At each front corner of a robot's box, a block holds a gearmotor and the two bearings of the wheel's hub, and joins the walls there. Take the wheel's axis and the motor's face as datum, z outward, u to the rear, v up. The motor has a 12 × 6 mm boss on the axis and six M3 threads, 3 mm usable, on a 31 mm circle centred at u -7, one of them straight above that centre. The bearings are 12 × 24 × 6 with an 8 mm spacer between them, the outer one ending at z 29 against a channel's web. The channel's legs are 60 apart, but for a ledge 0.5 high and 0.3 wide on each along the web, and its M4 screws come at u -17 and 10, v ±23. More M4 screws come from deck and floor at u -25, z 23, and from the front wall, whose inner face is at u -31, at v 0, z 23. A battery strap starts at u 31. The wheel loads it with 100 N at z 52, and the motor stalls at 4.4 N m. Two are needed a year.

The bearing seat and the motor's pilot must be coaxial, or the hub would bend the motor's shaft. I mill the block from 6061-T6 and cut both in one set-up.

It is 47 × 59.9 × 29 mm, so it slides between the legs with 0.1 mm of play. The seat is 23.99 mm across for a light press and 20 mm deep, exactly two bearings and their spacer. Below it a 20 mm bore leaves a 2 mm shoulder under the outer ring only. With 14 mm between bearing centres, 100 N at the wheel puts about 290 N on the outer bearing.

Of the motor's six threads, two lie under the bearings, so four are used. Their counterbores leave a 7 mm floor, and an M3 × 10 screw then enters the motor by 3 mm. At stall the most loaded screw holds less than 100 N. The nearest counterbores stay 2 mm clear of the bearing seat.

The M4 threads are 9 mm deep, and 12 mm for deck and floor.

The model, in CadQuery:

```python
"""Motor mount. The gearmotor's face lies on z = 0; x is u and y is v. The bearings go in from the outer side, z 29."""

import math
import cadquery as cq

PITCH = {2: 0.4, 3: 0.5, 4: 0.7, 5: 0.8, 6: 1, 8: 1.25}
CLEAR = {2: 2.4, 3: 3.4, 4: 4.5, 5: 5.5, 8: 9}
POINT = 140  # drill point
EDGE = 0.5  # lead-in chamfers
BEARING_GRIP = 0.01  # outer rings in their seats
BOX_W = 245
BOX_L = 320
PLATE = 3
CHANNEL_T = 3
WALL_X = BOX_W / 2 - CHANNEL_T
END_INSET = 1
END_Y = BOX_L / 2 - END_INSET - PLATE
BAR = 12  # the screws from deck, floor and front wall lie half of this in from the block's faces
LEG_SEAT_H = 60
POST_PLAY, POST_EDGE = 0.1, 1.5  # the chamfer clears the ledges along the channel's web
POST_X, POST_Y, POST_L = WALL_X - BAR / 2, END_Y - BAR / 2, LEG_SEAT_H - POST_PLAY
POST_THREAD = 12
FRONT_Y = -125
MOTOR_OFFSET = -7
MOTOR_PCD = 31
BOSS_L = 6
MOTOR_HOLES = [(MOTOR_OFFSET + MOTOR_PCD / 2 * math.cos(math.radians(a)), MOTOR_PCD / 2 * math.sin(math.radians(a))) for a in (90, 150, 210, 270, 330, 30)]
MOTOR_SCREWS = MOTOR_HOLES[:4]
DRIVE_BEARING = (12, 24, 6, 15.8)  # 6901: bore, outside, width, inner ring
DRIVE_SPACER_L = 8
DRIVE_SEAT_L = 2 * DRIVE_BEARING[2] + DRIVE_SPACER_L
MOUNT_FRONT, MOUNT_REAR, MOUNT_T, MOUNT_R = -END_Y - FRONT_Y, 16, 29, 2  # the mount is also the box's front corner post
MOUNT_SCREWS, MOUNT_THREAD = [(u, v) for u in (-17, 10) for v in (-23, 23)], 9
MOUNT_PILOT_D, MOUNT_RELIEF_D, MOUNT_SEAT, MOUNT_COUNTERBORE = 12.1, 20, 7, 6
MOTOR_X = WALL_X - MOUNT_T
SIDES = (-1, 1)


def place(origin, up=(0, 0, 1)):
    """A place whose z points along up."""
    return cq.Location(cq.Plane(origin, (0, 1, 0) if up[0] else (1, 0, 0), up))


def tap_drill(d):
    return round(d - PITCH[d], 1)


def drilled_depth(d, thread):
    return thread + 3 * PITCH[d]


def point_of(d):
    return d / 2 / math.tan(math.radians(POINT / 2))


def tapped_hole(d, thread):
    """The thread and its drilled hole with its point, down from the origin."""
    drill, depth = tap_drill(d), drilled_depth(d, thread)
    return (
        cq.Workplane("XZ")
        .polyline([
            (0, 0),
            (d / 2, 0),
            (d / 2, -thread),
            (drill / 2, -thread),
            (drill / 2, -depth),
            (0, -depth - point_of(drill)),
        ])
        .close()
        .revolve(360, (0, 0), (0, 1))
        .val()
    )


MOUNT_EDGE_HOLES = [*[((-POST_Y - FRONT_Y, s * POST_L / 2, POST_X - MOTOR_X), (0, s, 0), POST_THREAD) for s in SIDES],
                    ((MOUNT_FRONT, 0, POST_X - MOTOR_X), (-1, 0, 0), MOUNT_THREAD)]  # for deck, floor and front wall

seat = (DRIVE_BEARING[1] - BEARING_GRIP) / 2
bore = (
    cq.Workplane("XZ")
    .polyline([
        (0, 0),
        (MOUNT_PILOT_D / 2 + EDGE, 0),
        (MOUNT_PILOT_D / 2, EDGE),
        (MOUNT_PILOT_D / 2, BOSS_L),
        (MOUNT_RELIEF_D / 2, BOSS_L),
        (MOUNT_RELIEF_D / 2, MOUNT_T - DRIVE_SEAT_L),
        (seat, MOUNT_T - DRIVE_SEAT_L),
        (seat, MOUNT_T - EDGE),
        (seat + EDGE, MOUNT_T),
        (0, MOUNT_T),
    ])
    .close()
    .revolve(360, (0, 0), (0, 1))
)

mount = (
    cq.Workplane("XY", origin=(MOUNT_FRONT, 0, 0))
    .box(MOUNT_REAR - MOUNT_FRONT, POST_L, MOUNT_T, centered=(False, True, False))
    .edges("|Z")
    .fillet(MOUNT_R)
    .faces(">Z")
    .edges()
    .chamfer(POST_EDGE)
    .cut(bore)
    .copyWorkplane(cq.Workplane("XY", origin=(0, 0, MOUNT_T)))
    .pushPoints(MOTOR_SCREWS)
    .cboreHole(CLEAR[3], MOUNT_COUNTERBORE, MOUNT_T - MOUNT_SEAT)
)
for u, v in MOUNT_SCREWS:
    mount = mount.cut(tapped_hole(4, MOUNT_THREAD).moved(place((u, v, MOUNT_T))))
for at, way, depth in MOUNT_EDGE_HOLES:
    mount = mount.cut(tapped_hole(4, depth).moved(place(at, way)))

result = mount
```
